A robot's gripper holds workpieces between two flat aluminium fingers. Each finger needs a gripping surface.

- Workpieces: 45 to 55 mm wide, up to 2.1 kg, smooth metal or plastic, sometimes oily
- The bare fingers are 64 mm apart when open and 44 mm when closed
- Each finger's inner face is 25 mm wide and 154 mm long. Screws and pins come through its first 20 mm; the rest is free
- Squeeze: about 100 N on each side at the middle of the pad
- In fast lifts the workpiece pulls with three times its weight, 62 N, along the surface
- Must not mark the work
- Should be easy to renew
- 1,600 a year

Two pads at 100 N each have to hold 62 N, so friction must be at least 0.31. Bare aluminium on oily metal won't promise that. NBR rubber grips better, is too soft to scratch the work and stands oil; its grip on oily parts is still to be tested.

A thickness of 2 mm puts the work in the middle of the stroke. The gap becomes 60 mm open and 40 mm closed: a 55 mm part enters with 2.5 mm on each side, and on a 45 mm part each jaw keeps 2.5 mm of travel. Without pads that reserve would be 0.5 mm.

The pad takes the finger's full width of 25 mm and its outer 115 mm, well clear of the screws. Its corners are rounded to 4 mm.

It is a plain flat shape, cut from sheet with a steel-rule die and glued on, so a worn pad is peeled off and replaced.

The part in CadQuery (millimetres):

```python
"""Finger pad, flat on z = 0. x runs toward the finger's tip and counts from the robot's wrist axis, so the finger starts at x = 164 and ends at 318."""

import cadquery as cq

FINGER_TIP = 318
FINGER_H = 25
PAD_T = 2
PAD_L = 115

result = (
    cq.Workplane("XY")
    .center(FINGER_TIP - PAD_L / 2, 0)
    .rect(PAD_L, FINGER_H)
    .extrude(PAD_T)
    .edges("|Z")
    .fillet(4)
)
```
